Scientists will swap instruments on the front of our rover, and this part holds them. Two a year.

It mounts on the front face of an upright mast of 20 x 20 mm slotted profile, slot 6, which takes M4 slot nuts at any height. Datum: the mast's front face at its lower end.

The instrument weighs 2 kg and is 80 mm wide and 90 mm high. Its top and bottom faces each have three M5 threads in a row across, 22 mm apart, 44 mm ahead of its back face. Count its weight double for bumps, acting at that row.

The front wheels' motors swing past on both sides, so keep within 50 mm of the centreline. Upward there is room to 167 mm, where a cable tie goes round the mast; don't go below the datum.

The instrument is held by its top and bottom faces, which makes the holder a C: a back on the mast and two jaws with a 90 mm mouth. It is 72 mm deep, 80 mm wide and 126 mm high, inside the room beside the motors.

I print it in PETG on its side. The layers then run round the C, and bending the jaws doesn't pull them apart.

Back and jaws are 18 mm thick. If one jaw carries everything, 39 N x 44 mm = 1.7 N m on 80 x 18 mm is 0.4 MPa for a solid section, so for bending a 20% fill is enough and saves weight. Under the screw heads it isn't: an M4 at 0.5 N m pulls about 600 N, or 20 MPa under a 7.6 mm head, which solid PETG bears and a 20% fill doesn't. So print it solid for 5 mm round each of the eight holes.

Each jaw has three 5.5 mm holes at 22 mm pitch, 62 mm from the mast. Two M4 screws, 38 and 88 mm up, hold the back. Their heads are sunk 7 mm so that the instrument can sit against it. The mouth has no play in it, so a print may need easing. Its two inner corners are sharp, though the holder's other edges across its width are rounded by 1 mm: with the same rounding in the mouth, a sharp-edged instrument stops 1 mm short of the back, and its threads miss the jaws' holes, which allow 0.25 mm. At so low a bending stress the corners can be sharp.

The model, in build123d:

```python
"""Front holder. x = 0 lies on the mast; the mouth takes an instrument 90 mm high."""

from build123d import *

M4 = 4.5
M5 = 5.5
HOLDER_L, HOLDER_W, HOLDER_H, HOLDER_T, HOLDER_GRIP, HOLDER_SCREWS_Z = 72, 80, 126, 18, 11, (38, 88)
X = Vector(1, 0, 0)


def facing(point, way):
    """A place at the point, its z along the way."""
    return Location(Plane(origin=point, z_dir=way))


def span(xs, ys, zs):
    """The box between two values of x, y and z, to add or subtract."""
    return Solid.make_box(abs(xs[1] - xs[0]), abs(ys[1] - ys[0]), abs(zs[1] - zs[0]), Plane((min(xs), min(ys), min(zs))))


with BuildPart() as holder:
    add(span((-HOLDER_L, 0), (-HOLDER_W / 2, HOLDER_W / 2), (0, HOLDER_H)))
    add(span((-HOLDER_L, -HOLDER_T), (-HOLDER_W / 2, HOLDER_W / 2), (HOLDER_T, HOLDER_H - HOLDER_T)), mode=Mode.SUBTRACT)
    across = holder.edges().filter_by(Axis.Y).group_by(Axis.X)
    fillet(across[0] + across[-1], 1)  # the mouth's inner corners stay sharp, so that the instrument reaches the back
    with Locations((10 - HOLDER_L, 0, 0)), GridLocations(0, 22, 1, 3):
        Hole(M5 / 2)
    with Locations(*[facing((-HOLDER_T, 0, z), -X) for z in HOLDER_SCREWS_Z]):
        CounterBoreHole(M4 / 2, 5, HOLDER_T - HOLDER_GRIP, HOLDER_T)

result = holder.part
```
